Please design the cover over a small humanoid's chest electronics. Measure out from the middle, forward of the leg axes, and up from the torso's underside.

It closes on the front plate, 20.5 forward, and stands on the pelvis, 1.5 up. Fixing points: two lugs with outer faces 42.65 out, M2 threads 30 forward and 61.3 up, their roots spanning 59.7 to 64.3 up; and 2.2 mm pelvis holes 5.7 out, 44 forward. A cowl behind its front has M2.5 threads 23 out, 57.5 up.

Inside are an 85 mm wide board and leads to 49.6 forward. On the right, sockets reach 44.5 out and 41.1 forward, centred 49, 31 and 12.25 up, and 13.2, 13.2 and 16 tall. On the left a memory card, 11 tall, reaches 45 out at 30 up, 23 forward. A fan draws from the front and through pelvis slots 12 to 30 out, 38 to 45 forward. In a forward fall the 2 kg robot lands here. 1,000 a year.

The cover has to slide on from the front over sockets that stick out past its side. So the three socket windows are notches, open to the rear edge and running round into the bevel, with 0.3 mm above and below each socket. The card has a similar notch on the left, 16 mm tall.

It is 1.2 mm 5052-H32, laser-cut and folded. Two 45° bends at each corner make a bevelled box 88 wide, 85.6 inside, with its front 51 forward; the bevels stiffen it where it lands. The blow itself is to be tested, as only strips of about 4 mm stand between the windows.

The side screws lie 1.2 below the top edge, so a small ear rises to 64.3 round each hole. The rear edge is cut away at the lugs' roots. The bottom flange stops at 45 forward to leave the pelvis slots open, except for a tongue with two clinch nuts. Slanted slots in an X let the fan draw.

The part in CadQuery (millimetres):

```python
"""Chest cover."""

import math
import cadquery as cq

T = 1.5
T_COVER = 1.2
CLEAR_M2 = 2.2
CLEAR_M25 = 2.7
SMALL_NUT_HOLE = 3.6
TORSO_FRONT = -19
PI_H = 30
PI_PORTS = [(19, 13.2, 17.3, 15.6), (1, 13.2, 17.3, 15.6), (-17.75, 16, 21.3, 13.5)]  # place, width, length, height
CARD_NOTCH = (6, 16)
INTAKE_Y = -41.5
INTAKE = (7, 2)
COVER_X, COVER_FACE_X, COVER_Y, COVER_FOOT, COVER_H = 44, 33.5, -51, 1.7, 62.5
PORT_WINDOW_X = (-36.5, -35.2, -41)
COWL_SCREW, CHIN_SCREW = (23, 57.5), (5.7, -44)
COVER_SCREW = (-30, 61.3)
LUG_W = 4.6
LUG_EYE = 3
VENT_H, VENT_PITCH, VENT_STEP, VENT_W = 36, 2.8, 4, 1.4


def symmetric(*half):
    return [*half, *[(-x, y) for x, y in reversed(half)]]


def pairs(*points):
    return [(s * x, y) for x, y in points for s in (-1, 1)]


def x_vent(plane, depth):
    """Eight rows of slanted slots that step outward into an X."""
    vent = cq.Workplane(plane)
    for row in range(4):
        z, out = (row + 0.75) * VENT_PITCH, (row + 2) * VENT_STEP
        low, high = z - VENT_W / 2, z + VENT_W / 2
        if row == 0:
            slots = [symmetric((out - 1, low), (out + 0.5, high))]
        else:
            slots = [
                [(s * (out - 8), low), (s * (out - 1), low), (s * (out + 0.5), high), (s * (out - 6.5), high)]
                for s in (-1, 1)
            ]
        for slot in slots:
            for up in (-1, 1):
                vent = vent.polyline([(x, up * y) for x, y in slot]).close()
    return vent.extrude(depth)


t = T_COVER
setback = 2 * t * math.tan(math.radians(22.5))
half = COVER_FACE_X - setback
corner = COVER_Y + COVER_X - COVER_FACE_X
height, root, flange = COVER_H - COVER_FOOT, T + 2 * t, half - t

# Front, facets and side walls, bent from one sheet
part = (
    cq.Workplane("XY", origin=(0, 0, COVER_FOOT))
    .polyline(symmetric((COVER_FACE_X, COVER_Y), (COVER_X, corner), (COVER_X, TORSO_FRONT - T - 0.2)))
    .close()
    .extrude(height)
    .edges("|Z and (not >Y)")
    .fillet(2 * t)
    .faces(">Y or >Z or <Z")
    .shell(-t)
    .edges("|X and >Y and <Z")
    .fillet(1)
)

# The facets reach lower than the front and its bends
hinge_y = COVER_Y + 2 * t
part = part.cut(
    cq.Workplane("XY", origin=(0, 0, COVER_FOOT - 1))
    .polyline(symmetric((half, hinge_y), (half + 3 * t, hinge_y - 3 * t)))
    .close()
    .extrude(root - COVER_FOOT + 1)
)

part = part.cut(
    cq.Workplane("XZ", origin=(0, COVER_Y + t, 0))
    .pushPoints(pairs(COWL_SCREW))
    .circle(CLEAR_M25 / 2)
    .extrude(t)
)
part = part.cut(x_vent(cq.Plane.named("XZ", origin=(0, COVER_Y + t, VENT_H)), t))

# Screw lugs
lug_points = symmetric((2 * LUG_EYE, 0), (LUG_EYE, LUG_EYE))
lug = cq.Sketch().polygon([*lug_points, lug_points[0]]).vertices(">Y").fillet(2).reset()
for x in (COVER_X - t, -COVER_X):
    part = part.union(cq.Workplane("YZ", origin=(x, *COVER_SCREW)).placeSketch(lug).extrude(t))

lug_root = COVER_SCREW[1] + LUG_EYE - LUG_W - 0.5
part = part.cut(
    cq.Workplane("XY")
    .box(2 * COVER_X, 2 * T + 0.2, COVER_H - lug_root, centered=(True, False, False))
    .translate((0, TORSO_FRONT - 2 * T - 0.2, lug_root))  # clears the root of each lug
)
part = part.cut(
    cq.Workplane("YZ", origin=(0, *COVER_SCREW)).circle(CLEAR_M2 / 2).extrude(COVER_X, both=True)
)

# Card notch
part = part.cut(
    cq.Workplane("YZ", origin=(COVER_X - t, TORSO_FRONT - T, PI_H))
    .rect(2 * CARD_NOTCH[0], CARD_NOTCH[1])
    .extrude(t)
    .edges("|X")
    .fillet(2)
)

# Port windows, cut square to the side wall and to the facet
for (place, width, _, _), edge in zip(PI_PORTS, PORT_WINDOW_X):
    along = edge + COVER_X
    part = part.cut(
        cq.Workplane("XY", origin=(0, 0, PI_H + place))
        .polyline([
            (-COVER_X - 1, TORSO_FRONT),
            (-COVER_X - 1, corner - along - 1),
            (edge - 1, corner - along - 1),
            (edge + 2, corner - along + 2),
            (edge + 2, TORSO_FRONT),
        ])
        .close()
        .extrude(width / 2 + 0.3, both=True)
    )

# Bend between the front and the bottom flange
diagonal = math.sqrt(0.5)
part = part.union(
    cq.Workplane("YZ")
    .moveTo(COVER_Y, root)
    .threePointArc((hinge_y - 2 * t * diagonal, root - 2 * t * diagonal), (hinge_y, T))
    .lineTo(hinge_y, T + t)
    .threePointArc((hinge_y - t * diagonal, root - t * diagonal), (COVER_Y + t, root))
    .close()
    .extrude(flange, both=True)
)

# bottom flange
lip, tongue = INTAKE_Y - INTAKE[0] / 2, CHIN_SCREW[0] + 4.5
flange_points = symmetric((flange, hinge_y), (flange, lip), (tongue, lip), (tongue, CHIN_SCREW[1] + 3.5))
bottom = (
    cq.Sketch()
    .polygon([*flange_points, flange_points[0]])
    .vertices(">>Y[1]")
    .fillet(1)
    .reset()
    .vertices(">Y")
    .fillet(2)
    .reset()
    .push(pairs(CHIN_SCREW))
    .circle(SMALL_NUT_HOLE / 2, mode="s")
    .reset()
)
part = part.union(cq.Workplane("XY", origin=(0, 0, T)).placeSketch(bottom).extrude(t))

result = part
```
